We need a post to hold the floors of a robot's base apart. Four posts stand on a 270 mm square between the chassis plate and the first deck, and four more in line above them, up to the second deck. The clear height is 180 mm in both storeys.

All plates have 6.6 mm holes on the posts' centre lines. From below, an M6 screw enters 15 mm. Between storeys an M6 stud passes through the 3 mm deck and stands 13.5 mm into each post, so the upper post is itself screwed down on the stud and must be gripped to tighten it. At the top, an M6 screw enters about 13 mm.

A loaded tray in front, with someone leaning on it, puts up to 350 N of compression or 160 N of tension on one post. Dry indoor use. 1,600 a year.

One post for both storeys means one part to stock, so both ends are alike: M6, threaded 20 mm deep, which takes the longest entry of 15 mm with room to spare.

It is turned from 16 mm 6061-T6 bar and faced to 180 mm. That diameter leaves 5 mm of metal round the thread and a broad seat on the deck. A 5 mm hole across the middle takes a tommy bar, so the upper posts can be tightened on their studs without milled flats. Even there the section is about 120 mm², and 350 N gives 2.9 MPa. The ends have 0.5 mm chamfers.

The part in CadQuery (millimetres):

```python
"""Pillar."""

import cadquery as cq

PILLAR_D = 16
PILLAR_L = 180
PILLAR_TAP = 20
TOMMY_D = 5
PITCH = {3: 0.5, 4: 0.7, 5: 0.8, 6: 1, 8: 1.25}
LEAD_IN = 0.5


def tapped_ends(body, thread, depth):
    """A blind tapped hole in each end of a piece along z."""
    pitch = PITCH[thread]
    for end in (">Z", "<Z"):
        body = (
            body.faces(end)
            .workplane(origin=(0, 0, 0))
            .cboreHole(thread - pitch, thread, depth, depth + 4 * pitch)
        )
    return body


pillar = (
    cq.Workplane("XY")
    .circle(PILLAR_D / 2)
    .extrude(PILLAR_L)
    .edges("%CIRCLE")
    .chamfer(LEAD_IN)
)
pillar = tapped_ends(pillar, 6, PILLAR_TAP)

# for a tommy bar
tommy = (
    cq.Workplane("YZ", origin=(0, 0, PILLAR_L / 2))
    .circle(TOMMY_D / 2)
    .extrude(PILLAR_D, both=True)
)

result = pillar.cut(tommy)
```
